- Two of these tie an upright aluminium heat sink to a circuit board, one on each side wall.
- Datum: the board's top face, directly below the hole in the sink wall.
- Sink wall: vertical, standing on the board, 1.21 mm thick, with a 2.1 mm hole 8 mm up. Cooling slots begin 4 mm to one side of the hole's centre.
- Board: 1.6 mm thick, with a 2.8 mm plated hole centred 0.3 mm out from the wall's face.
- Free space outward from the wall: 9 mm.
- Load: a sink and regulator of about 20 g together, 44.5 mm tall, in handling and transport.
- The joint is wave soldered, then washed.
- 4,000 a year.

Aluminium won't take the solder, so the tag has to be of a metal that does and be fixed mechanically to the wall. I choose brass C260, 0.61 mm thick, tinned 5 µm over 2.5 µm of nickel, which keeps the brass's zinc out of the tin so that it still takes solder after storage. It stays flat: half its thickness is 0.3 mm, so a straight pin already falls on the board hole's centre. Laser cutting makes it with no bend and no press tool.

The pin is 2.2 mm wide. Its diagonal of 2.3 mm enters the 2.8 mm hole with room for solder, and at 3.4 mm long it shows 1.8 mm below the board.

The body is 6 × 12 mm. Its shoulders, 1.9 mm on each side of the pin, stand on the board level with the wall's foot, which keeps the sink from tipping about the rivets. A 2 mm rivet goes through a 2.1 mm hole 8 mm up, and the edge stays 1 mm short of the cooling slots.

CAD program (OpenSCAD, mm):

```openscad
// Solder tag, drawn lying flat: y points up from the board's top face, z outward from the sink wall's face.

$fn = 96;

LEAD = 3.4; // leads below the top face
RIVET_HOLE = 2.1;
TAG_T = 0.61;
TAG_W = 6;
TAG_H = 12;
TAG_PIN = 2.2;
TAG_RIVET_Z = 8;
TAG_R = 0.5; // corner radius

eps = 0.01;

module tag() {
    linear_extrude(TAG_T)
        difference() {
            union() {
                translate([-TAG_W / 2, 0])
                    offset(r = TAG_R) offset(delta = -TAG_R)
                        square([TAG_W, TAG_H]);
                translate([-TAG_PIN / 2, -LEAD])
                    square([TAG_PIN, LEAD + eps]);
            }
            translate([0, TAG_RIVET_Z])
                circle(d = RIVET_HOLE);
        }
}

tag();
```
